Four of these hold up the roof of a moulded cover over a robot's base, so 4,000 are needed a year. Each stands on a 3 mm metal deck, and the underside of the 3 mm plastic roof is 206 mm above the deck's top. An M6 x 16 screw comes through the deck from below and another through the roof from above, both on the pillar's axis. Someone may lean on the cover with 100 N, from above or from the side.

It is a spacer with a thread at each end, so I take 12 mm round 6061 bar, saw it slightly long, face both ends square to 206 mm in a lathe, and drill and tap them M6 there. The outside needs no turning. The ends do: one left 0.1 mm out of square across its 12 mm would lean the pillar 1.7 mm at the top.

A side push of 100 N shared by four pillars gives 25 N x 206 mm = 5.2 N m at the foot. Where the thread has hollowed the bar, 159 mm3 of section modulus is left, so the stress is about 32 MPa. Downward load is no concern at this length.

The 12 mm diameter also leaves 3 mm of metal round the thread and a flat seat for the plastic roof. The threads are 16 mm deep. Each screw enters 13 mm after passing 3 mm of deck or roof, so it clamps before it reaches the bottom.

The model, in CadQuery:

```python
"""Dome pillar."""

import cadquery as cq

WALL = 3  # large mouldings
SLOT_Z1 = 250
DOME_ROWS = [(290, 266, 280, 280, 2.7), (320, 263, 270, 268, 2.9), (350, 258, 249, 241, 3.4), (380, 251, 216, 200, 4.6), (405, 244, 190, 170, 6.5), (430, 237, 182, 158, 8.5), (462, 224, 179, 153, 11)]
WAIST_Z = DOME_ROWS[-1][0]
DECK_T = 3
UPPER_TOP = SLOT_Z1 + DECK_T
DOME_PILLAR_D = 12


def tapped_bar(d, length, thread, depth):
    return (
        cq.Workplane("XY")
        .circle(d / 2)
        .extrude(length)
        .faces(">Z")
        .workplane(origin=(0, 0, length))
        .hole(thread, depth)
        .faces("<Z")
        .workplane(origin=(0, 0, 0))
        .hole(thread, depth)
    )


DOME_PILLAR = (DOME_PILLAR_D, WAIST_Z - WALL - UPPER_TOP, 6, 16)

result = tapped_bar(*DOME_PILLAR)
```
